A gripper jaw is driven through a tiny ball bearing that rolls in a cam groove. Design what holds that bearing on the jaw.

Heights are from the gripper head's top face, z up. The jaw's top is at -7.4, with a reamed 2.0 mm hole, 4.1 deep, which a 0.3 mm chamfer opens to 2.6 mm at the top. The bearing is 1 × 3 × 1.5 mm, its inner ring 1.8 across; its lower face belongs at -5.4. The groove's floor is at -3.4. Between jaw and bearing the part travels along a slot 3.4 mm wide in the head, through which it is also fitted from above.

The cam pushes sideways with up to 6.8 N, reversing at each grip. Gauging depends on this joint, so it can't work loose. The bearing should go on without force. Quantity: 20 a year.

The pin has three steps. Its shank, 2.02 mm across and 2 mm long, presses into the jaw with 0.02 mm of interference. A 3.0 mm collar lands on the jaw and sets the bearing's height. The hole's chamfer is 2.6 mm across, so a collar of that size would have no flat face under it; 3.0 mm gives it a seat 0.2 mm wide all round and leaves 0.2 mm clearance each side in the slot. Above it the pin tapers to a 1.6 mm shoulder, smaller than the inner ring, so the outer ring turns freely.

The journal is 0.995 mm, so the bearing slips on with 0.005 mm of play. It needs no clip: it can rise only 0.5 mm before the groove's floor stops it, and 1 mm of journal still holds it.

The journal's root is the weakest place. With the push at mid-bearing, 6.8 × 0.75 / (π × 0.995³ / 32) = 53 MPa. Stainless 420 is turned, hardened and ground, which gives the journal its size and a surface that resists wear.

CAD program (CadQuery, mm):

```python
"""Follower pin."""

import cadquery as cq

TIGHT = 0.02
FOLLOWER_BORE, FOLLOWER_WIDTH = 1, 1.5
CAM_FACE = -5.3
WEB_TOP = -7.4
PIN_SHANK, PIN_SEAT, PIN_COLLAR, PIN_SHOULDER, FOLLOWER_PLAY = 2, 2, 3, 1.6, 0.005  # the collar lands outside the hole's chamfer; the follower slips on, and the groove's floor keeps it there


def turned(points):
    """Revolves a half section (radius, z) about z."""
    return cq.Workplane("XZ").polyline(points).close().revolve(360, (0, 0), (0, 1))


def make_follower_pin():
    """z as in the gripper."""
    r, journal, foot, shoulder = (PIN_SHANK + TIGHT) / 2, (FOLLOWER_BORE - FOLLOWER_PLAY) / 2, WEB_TOP - PIN_SEAT, CAM_FACE - 0.1
    return turned([(0, foot), (r - 0.2, foot), (r, foot + 0.3), (r, WEB_TOP), (PIN_COLLAR / 2, WEB_TOP), (PIN_COLLAR / 2, shoulder - 0.5), (PIN_SHOULDER / 2, shoulder), (journal, shoulder),
                   (journal, shoulder + FOLLOWER_WIDTH), (0, shoulder + FOLLOWER_WIDTH)])


result = make_follower_pin()
```
